A plastic breaker handle passes through an 18 mm hole in a 1.2 mm steel panel, and this ring behind the panel keeps it from being pulled out and ties it to the breaker's shaft. The handle's spigot tapers from 15.9 mm in diameter at the panel to 15.6 mm at its end, 12.3 mm behind the panel, and has a hole for an M4 screw in one side, 6.3 mm behind the panel; inside it lies the 8 mm square steel shaft. Ring, spigot and shaft turn together through 90°, and a lock bolt that turns with them, 17.2 mm from the axis, reaches 0.8 mm behind the panel. While the breaker is on, a pin through the shaft catches behind a bracket, so that the panel can't be taken off; a pull on the panel then goes through the ring into the shaft. The need is 400 a year.

One M4 set screw does both jobs. It is threaded through the ring, passes the spigot's hole and stands in a shallow hole in the shaft, so handle, ring and shaft can't slide apart. On the shaft's plain flat it would hold by friction alone, through plastic that creeps: a hard pull on the panel with the breaker on could draw the handle off the shaft and open the box under power. The shaft's designer is asked for this hole: 4.5 mm across and 1.5 mm deep, with a flat floor, its middle 10.5 mm from the shaft's front end, in a face that the cross pin comes out of. The screw then sits 1.5 mm below the ring's surface and keeps nine turns of thread. It is bought with a nylon patch on its thread, so that it doesn't back out of the hole when the plastic creeps and its grip slackens. The spigot's own wall is under 4 mm of plastic, too little to hold such a thread for long.

The ring is 32 mm outside and 16 mm inside. Its 8 mm wall gives the thread eleven turns. The shaft's flat lies 4 mm from the axis, and a 12 mm screw that ended there would be flush with the ring; in the shaft's hole its tip stands 2.5 mm from the axis. Outside the panel's hole, 7 mm of ring stands behind the steel all round. With a radius of 16 mm it stays clear of the lock bolt, which starts at 17.2 mm.

At 12 mm long it ends level with the spigot and leaves 0.3 mm to the panel, so it turns without rubbing.

It is turned from 6061 bar, then cross-drilled and tapped. Aluminium cuts quickly and needs no coating indoors. The outer edges are chamfered 0.5 mm.

CAD program (OpenSCAD, mm):

```openscad
// Handle collar. Its origin is its middle, 6.3 mm behind the panel; z is the handle's axis.

$fn = 96;

M4 = [4, 0.7];
LEAD_IN = 0.5;
SPIGOT_D = 16;
COLLAR_D = 32;
COLLAR_L = 12;

// A turned ring with a chamfer at each end.
module bush(outer, inner, length, lead = LEAD_IN) {
    rotate_extrude()
        polygon([
            [inner / 2, 0],
            [outer / 2 - lead, 0],
            [outer / 2, lead],
            [outer / 2, length - lead],
            [outer / 2 - lead, length],
            [inner / 2, length]
        ]);
}

difference() {
    translate([0, 0, -COLLAR_L / 2])
        bush(COLLAR_D, SPIGOT_D, COLLAR_L);
    rotate([0, -90, 0])
        cylinder(d = M4[0], h = COLLAR_D);
}
```
